- Sits in the back of a moulded nylon tool pot and holds four ball plungers, which catch the tool's pull stud.
- Datum: the pot's axis, and its mouth at y = 0; y runs inward, in mm.
- The pot's rear room is Ø48 at its floor, y = 66, and widens slightly toward the open rear at y = 118.
- Pull stud, BT40: collar Ø23 just behind y = 66, knob Ø15, neck Ø10. The balls bear behind the knob at y = 91.
- Plungers: M12 × 22, ball Ø8 standing out 2.5, 55 to 110 N each. They come in through four Ø12.2 holes in the pot's wall, 90° apart, and should end about level with its outside, radius 30.
- Pulling a tool out takes an estimated 350 N. A 7 kg tool hangs with 69 N.
- Coolant and fine chips come in with the tools.
- 24 in each magazine, 9,600 a year.

The plungers need a firm thread. In nylon it would creep under the springs, and the grip would fade. I turn a block from 6061 bar, drill and thread it, and anodise it. It weighs about 120 g. Steel would weigh 350 g, or 5.5 kg more on a disc that starts and stops at every step.

The outside is 47.9 mm, 0.05 mm a side under the pot's room, and the block rests on the floor of that room. The plungers pass through the pot's wall into the block, so they also hold it in place.

The mouth is Ø24 and 7 mm deep, for the stud's Ø23 collar. A cone then leads the knob into a Ø17 bore, with 1 mm round it. Plungers set level with this bore reach in to radius 6, so the balls catch 1.5 mm of the knob, whose radius is 7.5.

The four M12 threads lie 25 mm from the front. The block is 34 mm long, which leaves 3 mm of metal behind them.

CAD program (CadQuery, mm):

```python
"""Gripping block. Seat of a BT40 pull stud.

z runs inward along the pot's axis, like the pot's y; z = 0 is the block's front, at y = 66.
"""

import cadquery as cq

BLOCK_Y, BLOCK_L, BLOCK_D, STUD_BORE = 66, 34, 48, 17
STUD_MOUTH = (24, 7, 11)  # room for the collar of a BT40 pull stud: diameter, depth, end of the lead-in
PLUNGER_D = 12
BALL_Y = 91

mouth_d, depth, lead = STUD_MOUTH
grip = cq.Workplane("XY").circle((BLOCK_D - 0.1) / 2).extrude(BLOCK_L).edges("%CIRCLE").chamfer(0.5)

stud_seat = (
    cq.Workplane("XZ")
    .polyline([
        (0, 0),
        (mouth_d / 2, 0),
        (mouth_d / 2, depth),
        (STUD_BORE / 2, lead),
        (STUD_BORE / 2, BLOCK_L),
        (0, BLOCK_L),
    ])
    .close()
    .revolve(360, (0, 0), (0, 1))
)
grip = grip.cut(stud_seat)

for way in [(1, 1, 0), (-1, 1, 0)]:
    plane = cq.Plane(origin=(0, 0, BALL_Y - BLOCK_Y), xDir=(0, 0, 1), normal=way)
    grip = grip.cut(cq.Workplane(plane).circle(PLUNGER_D / 2).extrude(BLOCK_D / 2, both=True))

result = grip
```
